Two bearings of a planetary gearbox share this piece, which closes the gear room on the motor side. All heights are from the face that takes the motor adapter. The adapter's 37 mm spigot enters 2.4 mm, and four M3 screws on a 43.5 mm circle, in line with the middles of the flats, reach in 6.5 mm. The input bearing, 37 x 7 mm, starts at 2.5 mm, and a circlip 33 mm across turns behind it. The carrier bearing, 32 x 7 mm, starts at 15.8 mm. It brings 323 N sideways and, through a 0.2 mm shim, 230 N away from the adapter. A 48 mm carrier turns from 25 mm on. The ring gear's joint is also at 25 mm, with a recess 55.5 mm across and 3 mm deep. It takes four M3 screws on a 61 mm circle, 31° off the flats, with heads on the adapter side. M5 heads pass on a 70 mm circle at 45°. Quantity: 6,000 a year.

One stepped bore narrows from the adapter's side: 37 mm, 34.5 mm for the circlip, then 32 mm. Both bearing seats can therefore be cut in one holding, and the carrier bearing can be fitted through the input bearing's seat.

A 1.5 mm lip with a 29.5 mm bore takes the axial pull through the shim. It ends 0.5 mm short of the carrier.

The material is aluminium 6061-T6, sawn from 60 mm square extrusion, turned, milled at the flutes and anodised. Only 6 mm of the length keeps the fluted square, where the screws clamp. From there to the adapter it is a 52 mm waist. The 5.5 mm heads of the M3 screws reach in to a radius of 27.75 mm, so they clear the waist by 1.75 mm. A 2.5 mm spigot centres the flange in the ring gear.

The part in FreeCAD (millimetres):

```python
"""Rear flange. One stepped bore takes the input bearing and the carrier's rear bearing. Origin on the face that takes the adapter."""

import math
import FreeCAD as App
import Part
from FreeCAD import Vector

BEARING_OUT = (17, 35, 10, 22.4, 30)  # 6003-2RS: bore, outside, width, the seal's inside and outside
BEARING_REAR = (20, 32, 7, 23.8, 28.8)  # 6804-2RS, behind the planets
BEARING_IN = (25, 37, 7, 28.8, 33.8)  # 6805-2RS
SHIM_T = 0.2
M3 = (3, 0.5)
M3_CLEAR = 3.4
M3_TAP = 7.5
BREAK, LEAD, GAP = 0.3, 0.5, 0.5  # chamfers on plain edges, and where parts go in; room between faces that pass each other
EASE = 0.015
CLOSE = 0.01
SQUARE = 60
BOLTS = 4
DIAGONAL = 45
BOLT_CIRCLE = 70
PILOT_H = 3
SUNK = 0.5
BEARING_W = BEARING_OUT[2]
RIB_T = 1.5
DISC_T = 5
CHEEK_T = 3.5
WINDOW_H = 10.5
REAR_SEAT = BEARING_REAR[1] + EASE
REAR_W = BEARING_REAR[2]
BODY_L = 73.5
BODY_D = 70
FLUTE_D = 10
BODY_CIRCLE = 61
BODY_TURN = 31
SPIGOT_D = 55.5
SPIGOT_H = 2.5
RING_L = 17.5
CAGE_ROOM = 50
REAR_T, WAIST_D, LIP_D, LIP_T, CLIP_ROOM = 6, 52, 29.5, 1.5, 34.5
ADAPTER_T = 20
ADAPTER_CIRCLE = 43.5
INPUT_SEAT = BEARING_IN[1] + EASE
INPUT_W = BEARING_IN[2]
FRONT_Z = BODY_L + PILOT_H - SUNK - BEARING_W  # front bearing, on the shaft's shoulder
MESH_Z = FRONT_Z - RIB_T - GAP - DISC_T - WINDOW_H / 2  # middle of the gears
CHEEK_Z = MESH_Z - WINDOW_H / 2 - CHEEK_T  # the cage's rear face
REAR_Z = CHEEK_Z - GAP - LIP_T - SHIM_T - REAR_W  # the carrier's rear bearing
RING_Z = MESH_Z - RING_L / 2
REAR_JOINT, INPUT_STOP, LIP = RING_Z - ADAPTER_T, SPIGOT_H + INPUT_W, CHEEK_Z - GAP - LIP_T - ADAPTER_T
REAR_END, REAR_MOUTH = REAR_JOINT + SPIGOT_H, REAR_Z - ADAPTER_T - GAP


def chamfered(corners):
    """Corners (diameter, z) or (diameter, z, chamfer) of a turned outline, as points in the XZ plane."""
    spots, points = [Vector(d / 2, 0, z) for d, z, *_ in corners], []
    for k, (spot, corner) in enumerate(zip(spots, corners)):
        sides = spots[k - 1], spots[(k + 1) % len(spots)]
        points += [spot + (side - spot).normalize() * corner[2] for side in sides] if corner[2:] else [spot]
    return points


def turned(*corners):
    """A half section, revolved about z."""
    points = chamfered(corners)
    section = Part.Face(Part.makePolygon(points + points[:1]))
    return section.revolve(Vector(0, 0, 0), Vector(0, 0, 1), 360)


def polar(radius, count, start=0):
    """Points evenly spaced on a circle about z."""
    angles = [math.radians(start + k * 360 / count) for k in range(count)]
    return [Vector(radius * math.cos(a), radius * math.sin(a), 0) for a in angles]


def point(d, angle=140):
    """Length of a drill's point."""
    return d / 2 / math.tan(math.radians(angle / 2))


def drill_depth(thread, depth):
    return depth + 2.5 * thread[1]


def tapped(thread, depth):
    """A blind tapped hole from z = 0 down, with its chamfer and the drill's point."""
    d, core, deep = thread[0], thread[0] - thread[1], drill_depth(thread, depth)
    return turned((0, 0), (d + 0.4, 0), (d, -0.2), (d, -depth), (core, -depth), (core, -deep), (0, -deep - point(core)))


def recess(d, depth):
    """A flat-bottomed recess from z = 0 down, with its chamfer."""
    return turned((0, 0), (d + 2 * BREAK, 0), (d, -BREAK), (d, -depth), (0, -depth))


def body_section(z, length):
    """A length of the body from z up: square, its corners turned off and fluted."""
    body = Part.makeBox(SQUARE, SQUARE, length, Vector(-SQUARE / 2, -SQUARE / 2, z))
    body = body.common(Part.makeCylinder(BODY_D / 2, length, Vector(0, 0, z)))
    for spot in polar(BOLT_CIRCLE / 2, BOLTS, DIAGONAL):
        body = body.cut(Part.makeCylinder(FLUTE_D / 2, length, spot + Vector(0, 0, z)))
    return body


spigot = SPIGOT_D - CLOSE
flange = body_section(REAR_JOINT - REAR_T, REAR_T)
flange = flange.fuse(turned((0, 0), (WAIST_D, 0, BREAK), (WAIST_D, REAR_JOINT), (spigot, REAR_JOINT), (spigot, REAR_END, BREAK), (0, REAR_END)))
flange = flange.removeSplitter()
flange = flange.cut(Part.makeCylinder(LIP_D / 2, REAR_END))
flange = flange.cut(recess(CAGE_ROOM, REAR_END - LIP - LIP_T).translated(Vector(0, 0, REAR_END)))
flange = flange.cut(turned((0, 0), (INPUT_SEAT + 2 * LEAD, 0), (INPUT_SEAT, LEAD), (INPUT_SEAT, INPUT_STOP), (CLIP_ROOM, INPUT_STOP), (CLIP_ROOM, REAR_MOUTH),
                           (REAR_SEAT, REAR_MOUTH, LEAD), (REAR_SEAT, LIP), (0, LIP)))
for spot in polar(BODY_CIRCLE / 2, BOLTS, BODY_TURN):
    flange = flange.cut(Part.makeCylinder(M3_CLEAR / 2, REAR_END, spot))
adapter_hole = tapped(M3, M3_TAP).rotated(Vector(0, 0, 0), Vector(1, 0, 0), 180)
for spot in polar(ADAPTER_CIRCLE / 2, BOLTS):
    flange = flange.cut(adapter_hole.translated(spot))

result = flange.removeSplitter()
Part.show(result)
```
